Design the rotating output of a rover's drive and steering actuators. Heights count inward from the face on which the driven part sits.

- Driven part: five 5.5 mm holes at 60° steps and a 4.1 mm dowel hole in the sixth place, on a 54 mm circle.
- Bearing pair 70 x 86 x 16, from 9 to 25 mm, held by an M68 x 1 ring 6 mm thick.
- Seal lip on 75 mm diameter, between 3 and 9 mm.
- Gear ring inside, 60 mm across, seated at 8 mm, with twelve 3.4 mm holes on a 54 mm circle, the first 15° from the dowel.
- A 42.5 mm wave generator enters last, through the outer face; a plug of 45.04 mm, ending 5 mm deep, then shuts the way.
- Angle sensor: a 60.1 mm spigot at the inner end, 31.5 mm, with a 4 mm lug, 2.5 mm deep, in line with the dowel.

Peak torque is 70 N m, tilt 163 N m at the bearings. Sand lies outside. We need 24 a year.

Bearing, seal, thread and gear all have to run true to one another, so this is a turned piece, with every running seat cut in the first holding. 7075-T6 gives strong threads at low weight; it is hard-anodised because a seal lip runs on it.

The shape is a cup. Its 8 mm floor is tapped right through, with five M5 for the driven part and twelve M3 for the gear ring. On the shared 54 mm circle neighbouring holes stand 7 mm apart, which leaves 3 mm between an M5 and an M3. The peak torque puts 70 / 0.027 = 2.6 kN on that circle, taken by the screws' friction and a pressed 4 mm dowel.

The floor's port is 43.5 mm, so the wave generator passes with 0.5 mm all round. A 45 mm seat, 5 mm deep, stops the plug on a small shoulder.

Under the bearing the wall is 5 mm. A 2 mm undercut parts the seat from the M68 x 1 thread. A notch 4 mm wide and 3 mm deep in the bore's rim takes the sensor's lug.

The model, in CadQuery:

```python
"""Output shaft."""

import math
import cadquery as cq


def sin(a): return math.sin(math.radians(a))


def cos(a): return math.cos(math.radians(a))


def polar(r, a): return r * cos(a), r * sin(a)


def circle_of(pcd, angles): return [polar(pcd / 2, a) for a in angles]


LEAD = 0.5
PRESS = 0.02
MAIN_ID = 70
MAIN_Z = 9
MAIN_W = 16
LOCK_THREAD = 68
TRACK_D = 75
SPLINE_D = 60
SPLINE_Z = 8
OUT_PCD = 54
PORT_D = 43.5
PORT_SEAT_D = 45
PORT_SEAT_Z = 5
OUT_PIN = 4
BOLT_ANGLES = range(60, 360, 60)  # five screws; the dowel takes the sixth place
SPLINE_HOLES = circle_of(54, range(15, 360, 30))
KEY_D = 4
KEY_DEPTH = 3
LOCK_Z = MAIN_Z + MAIN_W
OUTPUT_TOP = 31.5
OUTPUT_RIM = [(TRACK_D, 0, LEAD), (TRACK_D, MAIN_Z), (MAIN_ID, MAIN_Z), (MAIN_ID, LOCK_Z - 1, LEAD), (LOCK_THREAD - 1.6, LOCK_Z - 1),
              (LOCK_THREAD - 1.6, LOCK_Z + 1), (LOCK_THREAD, LOCK_Z + 1), (LOCK_THREAD, OUTPUT_TOP, 0.7), (SPLINE_D, OUTPUT_TOP, LEAD)]
OUTPUT = [(PORT_SEAT_D, 0, LEAD), *OUTPUT_RIM, (SPLINE_D, SPLINE_Z), (PORT_D, SPLINE_Z), (PORT_D, PORT_SEAT_Z), (PORT_SEAT_D, PORT_SEAT_Z)]


def chamfered(section):
    """A half section as plain (diameter, z) points, its chamfers cut."""
    points = []
    for k, (d, z, *size) in enumerate(section):
        for other in (section[k - 1], section[(k + 1) % len(section)]) if size else ():
            step = size[0] / math.hypot((other[0] - d) / 2, other[1] - z)
            points.append((d + (other[0] - d) * step, z + (other[1] - z) * step))
        points += [] if size else [(d, z)]
    return points


shaft = (
    cq.Workplane("XZ")
    .polyline([(d / 2, z) for d, z in chamfered(OUTPUT)])
    .close()
    .revolve(360, (0, 0), (0, 1))
)
for d, spots in (5, circle_of(OUT_PCD, BOLT_ANGLES)), (OUT_PIN - PRESS, [(OUT_PCD / 2, 0)]), (3, SPLINE_HOLES):
    shaft = (
        shaft.copyWorkplane(cq.Workplane("XY", origin=(0, 0, SPLINE_Z)))
        .pushPoints(spots)
        .hole(d, SPLINE_Z)
    )
shaft = (
    shaft.copyWorkplane(cq.Workplane("XY", origin=(0, 0, OUTPUT_TOP)))
    .pushPoints([(SPLINE_D / 2, 0)])
    .hole(KEY_D, KEY_DEPTH)
)

result = shaft
```
